Please design one pin to serve two folding hinges on a table clamp. A ball robot of up to 10 kg hangs from this clamp.

Dimensions run from the middle of the hinge, alike on both sides. The fixed ears stand from 29 to 34 mm. In the harder-worked hinge the moving part has two 3 mm steel lugs, from 24 to 27 mm, and each loads the pin with 520 N across its axis. The holes will be made 0.2 to 0.3 mm larger than your pin, which may be up to 8 mm thick. Outside the ears there is room to 45 mm.

The hinges are folded by hand at each session, indoors. The pin must stay in by itself, yet come out for service. We use 4,000 a year.

Bending decides the diameter. The lug pushes at 25.5 mm and the ear holds at 31.5, so the moment is 520 N x 6 mm = 3.1 N m. In a 6 mm pin that gives about 150 MPa, comfortable for bright free-cutting steel. A 4 mm pin would see about 500 MPa and bend.

A plain pin with a groove at each end needs no head, and can be put in from either side. The grooves are 5 mm in diameter and 0.75 mm wide, for standard 0.7 mm E-clips. They start 34.3 mm from the middle, which leaves 0.3 mm between clip and ear, so the clips do not squeeze the hinge. Another 2 mm of pin backs each groove, for 74.1 mm overall.

It is turned from 6 mm bright bar, so only the ends need cutting: a face, a 0.4 mm chamfer and a groove. Zinc plating protects it.

The model, in build123d:

```python
"""Hinge pin."""

import math
from build123d import *

POST_HEAD = 34
PIN_D = 6
PIN_GROOVE, PIN_END = (5, 0.75), 2  # groove for DIN 6799 size 5
PIN_SHOULDER = POST_HEAD + 0.3


def sin(angle):
    return math.sin(math.radians(angle))


def tan(angle):
    return math.tan(math.radians(angle))


def sketch_of(edges):
    face = Face(Wire(edges))
    return face if face.normal_at().Z > 0 else Face(Wire([e.reversed() for e in face.outer_wire().order_edges()][::-1]))


def outline(corners):
    """A closed sketch through corners (u, v), or (u, v, radius) where they are round."""
    points, turns = [Vector(c[0], c[1]) for c in corners], []
    for k, (corner, p) in enumerate(zip(corners, points)):
        r = corner[2] if len(corner) > 2 else 0
        a, b = (points[k - 1] - p).normalized(), (points[(k + 1) % len(points)] - p).normalized()
        half = a.get_angle(b) / 2
        turns.append((p + a * (r / tan(half)), p + (a + b).normalized() * (r / sin(half) - r), p + b * (r / tan(half))) if r else (p, None, p))
    edges = []
    for (start, middle, end), following in zip(turns, turns[1:] + turns[:1]):
        if middle is not None:
            edges.append(Edge.make_three_point_arc(start, middle, end))
        if (following[0] - end).length > 1e-6:
            edges.append(Edge.make_line(end, following[0]))
    return sketch_of(edges)


def lathed(corners, axis="z", at=(0, 0)):
    """The half section (radius, place along the axis) turned about the axis."""
    solid = Solid.revolve(outline(corners).moved(Plane.XZ.location), 360, Axis.Z)
    return solid.moved({"x": Pos(0, *at) * Rot(0, 90, 0), "y": Pos(at[0], 0, at[1]) * Rot(-90, 0, 0), "z": Pos(*at, 0)}[axis])


r, root, land = PIN_D / 2, PIN_GROOVE[0] / 2, PIN_SHOULDER + PIN_GROOVE[1]
half = [(r, PIN_SHOULDER), (root, PIN_SHOULDER), (root, land), (r, land), (r, land + PIN_END - 0.4), (r - 0.4, land + PIN_END), (0, land + PIN_END)]
with BuildPart() as pin:
    add(lathed([(radius, -z) for radius, z in half[::-1]] + half))

result = pin.part
```
